Two small red tail lights face backward from a foam wing, one on each side of the propeller. Design their cover, one part for both sides; 20,000 are needed a year.

It goes into a slot in the wing's rear edge: 23.06 mm wide, 4.9 mm deep from front to back, open above and behind. The slot's floor is 3.5 mm below the lamps' centreline. Up to 5 mm above that line is free. The foam of the slot's front wall ends 2.2 mm above the line at the inboard end and 2.5 mm at the outboard end.

The light board stands against the slot's front wall, facing aft. It is 20.2 x 4.4 mm and 0.8 mm thick, centred on the slot, with two surface-mounted lamps. Its lead leaves forward through a channel in the foam, 3 mm wide and open above, with its floor 1 mm below the centreline. The cover must enclose the board and end close to flush with the wing's edge, because the propeller turns 33 mm behind it.

It is never taken out, sees rain and propeller wash, and should look dark when the lamps are off.

A cap with one open side, sealed with silicone where the foam doesn't close it, does everything asked. It measures 23 x 7 x 5.2 mm, so, glued in, it fills the slot's width, rests on its floor and ends about 0.3 mm beyond the wing's edge.

Walls and face are 1.1 mm thick. That leaves an opening of 20.8 x 4.8 mm, which clears the board by 0.3 mm at each end and 0.2 mm above and below. The hollow is 4.1 mm deep, so 3.3 mm remain over the board for the lamps.

The foam in front doesn't quite close the cap. The hollow reaches 2.4 mm above the centreline, so at the inboard end up to 0.2 mm stays open over the foam, and the lead's channel lets in water too. So, once the cap is glued in, the channel is filled to the foam's top with neutral-cure silicone where it meets the slot, and a 1 mm fillet of the same runs along the cap's upper front edge, which stands 1 mm or more above the foam. The fillet covers the gap and at least 0.8 mm of the wall above it. The silicone is an alkoxy type, since those that give off oxime can crack polycarbonate.

Smoked polycarbonate looks dark when unlit and does not shatter. Inside and outside both taper by 1 degree toward the closed face, which keeps the wall even and lets the cap leave a plain two-part injection tool. The outer edges of the face are rounded by 0.6 mm. The shape is symmetrical, so one tool serves both sides.

The model, in build123d:

```python
"""Tail lens. A cap that is open toward -z.

In the wing, z points aft and y down; the origin is on the lamps' centreline, at the slot's front wall.
Once it is glued in, alkoxy silicone seals the lead's channel and the cap's upper front edge.
"""

from build123d import *

TAIL_LENS_SIZE = (23, 7, 5.2)
TAIL_LENS_WALL = 1.1

w, h, depth = TAIL_LENS_SIZE
with BuildPart() as lens:
    with BuildSketch():
        RectangleRounded(w, h, 0.8)
    extrude(amount=depth, taper=1)
    fillet(lens.edges().group_by(Axis.Z)[-1], 0.6)
    with BuildSketch():
        RectangleRounded(w - 2 * TAIL_LENS_WALL, h - 2 * TAIL_LENS_WALL, 0.4)
    extrude(amount=depth - TAIL_LENS_WALL, taper=1, mode=Mode.SUBTRACT)

result = lens.part
```
